Background: the flat-spinning blade of a 3 lb combat robot turns on a fixed shaft, and the robot's nose slides on that shaft's lower end. Design the shaft. Heights are from the floor.

- Bearing inner rings and spacers, 10 mm bore, stack from 3 to 27 mm. The lowest ring is 14 mm outside.
- A steel plate with a 10 mm hole lies at 27 to 30 mm, a 13 mm long sleeve above it, and an aluminium plate at 43 to 47 mm. The upper plate's hole is 10.02 mm with a flat 4.28 mm from the axis and 1.6 mm corner radii.
- An M6 x 12 flanged bolt comes from above, on a 1 mm ring. It must clamp the whole stack, even when that is 0.9 mm short.
- A spinning ring with a 17.5 mm bore surrounds the lower end from 1.5 to 2.6 mm.
- A hit: 3,000 N sideways at 6.5 mm.
- Steel floor, with seams up to 2 mm. Dragging must not unscrew it.

The hit bends the shaft most at the lower plate: 3,000 × 22 = 66,000 N mm, or 670 MPa on a 9.99 mm section. That rules out soft steel, and the floor would wear it too. So it is turned from 42CrMo4 and hardened tough, and its journal is ground to fit the bearings.

Head and shank are one piece. The head is a 20° cone from a 5 mm foot to 16.5 mm, and its slope ends 2.1 mm up, just above the seams. It leaves 0.5 mm to the spinning ring. A 13.8 mm shoulder at 3 mm carries the lowest inner ring and touches nothing that turns.

The shank ends at 46 mm, 1 mm below the top of the stack, so the bolt still clamps when the stack is 0.9 mm short. The M6 thread is 13 mm deep and stays above the most loaded section. A flat 4.2 mm from the axis, over the top 4.5 mm, stops rotation; its edges are bevelled 20° to clear the hole's round corners.

The part in build123d (millimetres):

```python
"""Skid nut. A long sleeve nut: its shank is the blade's fixed shaft, and its head carries the bearings and slides on the floor."""

import math
from build123d import *

DECK = 47
LEAD_IN = 0.3
BEARING_ID = 10
NEEDLE_RACE = 14
SKID_H, SKID_D, SKID_FOOT_D, SKID_SLOPE, SKID_RELIEF = 3, 16.5, 5, 20, 0.4
SKID_SHOULDER_D = NEEDLE_RACE - 0.2
SKID_RIM_Z = (SKID_D - SKID_FOOT_D) / 2 * math.tan(math.radians(SKID_SLOPE))
JOURNAL_SHORT = 1  # the shaft ends this far under the bolt's 1 mm ring, so that the bolt clamps the thinnest stack of bearings and plates
JOURNAL_D, JOURNAL_TOP = BEARING_ID - 0.01, DECK - JOURNAL_SHORT
KEY_FLAT = 4.2
KEY_L = 4.5
KEY_HALF, KEY_BEVEL = 2.3, 20  # the flat's edges are bevelled, to clear the round corners of its hole
SHAFT_THREAD = 13
SHAFT_DRILLED = 15.5


def polar(radius, angle, centre=(0, 0)):
    return (centre[0] + radius * math.cos(math.radians(angle)), centre[1] + radius * math.sin(math.radians(angle)))


def both_sides(points):
    """A closed outline from its half at +y."""
    return list(points) + [(x, -y) for x, y in reversed(points)]


def half_section(points):
    """The section of a turned piece, from (radius, z) corners."""
    with BuildSketch(Plane.XZ) as section:
        Polygon(*points, align=None)
    return section.sketch


KEY_CUT = both_sides([polar(JOURNAL_D / 2, 90 + KEY_BEVEL, (KEY_FLAT, KEY_HALF)), (KEY_FLAT, KEY_HALF)])  # bevel, flat, bevel

shoulder, relief = SKID_SHOULDER_D / 2, SKID_H - SKID_RELIEF
with BuildPart() as nut:
    revolve(half_section([
        (0, 0), (SKID_FOOT_D / 2, 0), (SKID_D / 2, SKID_RIM_Z), (SKID_D / 2, relief), (shoulder, relief), (shoulder, SKID_H), (JOURNAL_D / 2, SKID_H),
        (JOURNAL_D / 2, JOURNAL_TOP - LEAD_IN), (JOURNAL_D / 2 - LEAD_IN, JOURNAL_TOP), (0, JOURNAL_TOP)]), Axis.Z)
    with BuildSketch(Plane.XY.offset(JOURNAL_TOP)):
        Polygon(*KEY_CUT, (JOURNAL_D, 0), align=None)
    extrude(amount=KEY_L, dir=(0, 0, -1), mode=Mode.SUBTRACT)
    with Locations(Pos(Z=JOURNAL_TOP)):
        CounterBoreHole(5 / 2, 6 / 2, SHAFT_THREAD, SHAFT_DRILLED)

result = nut.part
```
